Closing the top of a hand pump's barrel, this part guides the 8 mm steel piston rod and lets air in above the piston. With the barrel's end face as datum, the barrel is 38 mm outside and 35 mm inside with an M38×1 external thread over its top 9 mm; a 16 mm rubber sleeve on the rod strikes from below with up to 300 N, a light spring of 9 mm inside and 11 mm outside stands on top round the rod, and a plastic hose-clip band, 42 mm bore and 5 mm high with twelve notches 2.2 mm wide and 0.75 mm deep, must be held round it without turning. Build 100,000 a year for use at −10 to +40 °C.

Acetal suits a part that is both rod guide and threaded cap, as it slides on steel without oil. It is injection moulded, with two slides for the band's groove; the thread and the relief above it are cut on a lathe.

- **Guide.** The bore tapers from 8.4 to 8.25 mm, free on the 8 mm rod. A boss lengthens it and gives the spring a 12 mm seat.
- **Thread.** Six millimetres engage. Over roughly 350 mm² of thread in shear, 300 N stays below 1 MPa.
- **Vents.** Three 3 mm holes at 14 mm radius lie outside the 16 mm sleeve, so it never covers them.
- **Band.** It snaps over a 42.7 mm bead into a 5.25 mm groove, which leaves 0.25 mm for it to click home. Two keys, 2 mm wide, enter its notches, so the clip can be set in 30° steps.

The model, in FreeCAD:

```python
"""Top cap. z = 0 rests on the barrel's end."""

from math import cos, radians, sin, tan

import FreeCAD as App
import Part
from FreeCAD import Vector

DRAFT, CORE_DRAFT = 1.5, 0.6  # degrees: outer walls; cores and ribs
BARREL_D = 38
CAP_D, CAP_SKIRT, CAP_TOP, CAP_FLANGE_D = 42, 9, 4.5, 43.5
CAP_BOSS_D, CAP_BOSS_H = 12, 2.5
GUIDE_BORE, VENT_D, VENT_R = 8.3, 3, 14
RELIEF_D, RELIEF_L, CAP_RECESS, BEAD_H, BEAD_L = 38.4, 2, 0.6, 0.35, 1.6
HOLDER_H = 5
HOLDER_PLAY = 0.25  # room between the band and the cap's bead, so that it always clicks in
HOLDER_KEY_W = 2
HOLDER_KEY_H = 0.7
CAP_GROOVE_L = HOLDER_H + HOLDER_PLAY


def post(d, start, end, draft):
    """A round post or hole along z, d across at its start, that narrows by the draft toward its end."""
    height = abs(end - start)
    return Part.makeCone(
        d / 2,
        d / 2 - height * tan(radians(draft)),
        height,
        Vector(0, 0, start),
        Vector(0, 0, 1 if end > start else -1),
    )


def rib(length, width, start, end, draft=CORE_DRAFT):
    """A rib or pocket along z, length by width at its start, that narrows by the draft toward its end."""
    narrowing = 2 * abs(end - start) * tan(radians(draft))
    sections = []
    for z, less in ((start, 0), (end, narrowing)):
        x, y = (length - less) / 2, (width - less) / 2
        sections.append(
            Part.makePolygon(
                [Vector(-x, -y, z), Vector(x, -y, z), Vector(x, y, z), Vector(-x, y, z), Vector(-x, -y, z)]
            )
        )
    return Part.makeLoft(sections, True)


flange = post(CAP_FLANGE_D, 0, CAP_TOP, DRAFT)
top_edges = [edge for edge in flange.Edges if edge.BoundBox.ZMin > CAP_TOP / 2]
cap = (
    flange.makeFillet(1, top_edges)
    .fuse(post(CAP_D, 0, -CAP_SKIRT, CORE_DRAFT))
    .fuse(post(CAP_D + 2 * BEAD_H, -CAP_GROOVE_L, -CAP_GROOVE_L - BEAD_L, 18))  # the holder snaps over it
    .fuse(rib(CAP_D + 2 * HOLDER_KEY_H, HOLDER_KEY_W, 0, -CAP_GROOVE_L))
    .fuse(post(CAP_BOSS_D + 1, CAP_TOP, CAP_TOP + CAP_BOSS_H, 10))
)

barrel = Part.makeCylinder(BARREL_D / 2, CAP_SKIRT, Vector(0, 0, -CAP_SKIRT))
inner_relief = Part.makeCylinder(RELIEF_D / 2, RELIEF_L, Vector(0, 0, -RELIEF_L))
mouth_relief = Part.makeCylinder(RELIEF_D / 2, 1, Vector(0, 0, -CAP_SKIRT))
vents = [
    Part.makeCylinder(VENT_D / 2, CAP_TOP, Vector(VENT_R * cos(radians(a)), VENT_R * sin(radians(a)), 0))
    for a in (90, 210, 330)
]

result = (
    cap.cut(barrel)
    .cut(inner_relief)
    .cut(mouth_relief)
    .cut(post(BARREL_D - 5, 0, CAP_RECESS, 30))
    .cut(post(GUIDE_BORE + 0.1, 0, CAP_TOP + CAP_BOSS_H, CORE_DRAFT))
    .cut(vents)
    .removeSplitter()
)
Part.show(result)
```
